A small quadcopter carries its 13 g cell in two plastic hoops under a flat floor. The cell is loose in them and needs something that keeps it from sliding or rattling. We need 20,000 a year.

- The floor has a pocket for this part: 12.4 x 13.4 mm at the mouth, 12.2 x 13.2 mm at its ceiling, where the corners have a 3.1 mm radius, and 0.8 mm deep.
- With the cell resting on the hoops, its upper face lies 0.5 mm below the floor, so 1.3 mm below the pocket's ceiling.
- The cell is pushed in lengthwise by hand, over this part, after every flight.
- It must stay put in turns of five times gravity, which is 0.64 N along its length.
- The part has to stay in the pocket when the cell is pulled out. Dry rooms, up to 35 °C.

The gap is 1.3 mm and the cell has to slide through it, so a soft spring with some grip does the job: EVA foam with an adhesive back.

I choose 2 mm sheet. It is squeezed by 0.7 mm, or 35 %, which I estimate at about 5 N on the cell. Even a friction coefficient of 0.3 then gives 1.5 N against the 0.64 N needed; the real grip is to be tested. Sheet of 1.5 mm would be squeezed by only 0.2 mm, and ordinary scatter in foam and cell could use that up.

The outline is 12 x 13 mm with 3 mm corners, 0.1 mm clear of the pocket's ceiling all round. The pocket's edge then takes the sideways drag and the adhesive isn't left to hold alone. A flat shape like this is kiss-cut on a steel-rule die and peeled off its liner at assembly.

The part in build123d (millimetres):

```python
"""Battery pad."""

from functools import cache
from build123d import *

CELL_PAD = (12, 13, 2)
CELL_PAD_ROUND = 3


@cache
def make_cell_pad():
    """Foam, as cut, with its adhesive face up."""
    with BuildPart() as pad:
        with BuildSketch():
            RectangleRounded(*CELL_PAD[:2], CELL_PAD_ROUND)
        extrude(amount=CELL_PAD[2])
    return pad.part


result = make_cell_pad()
```
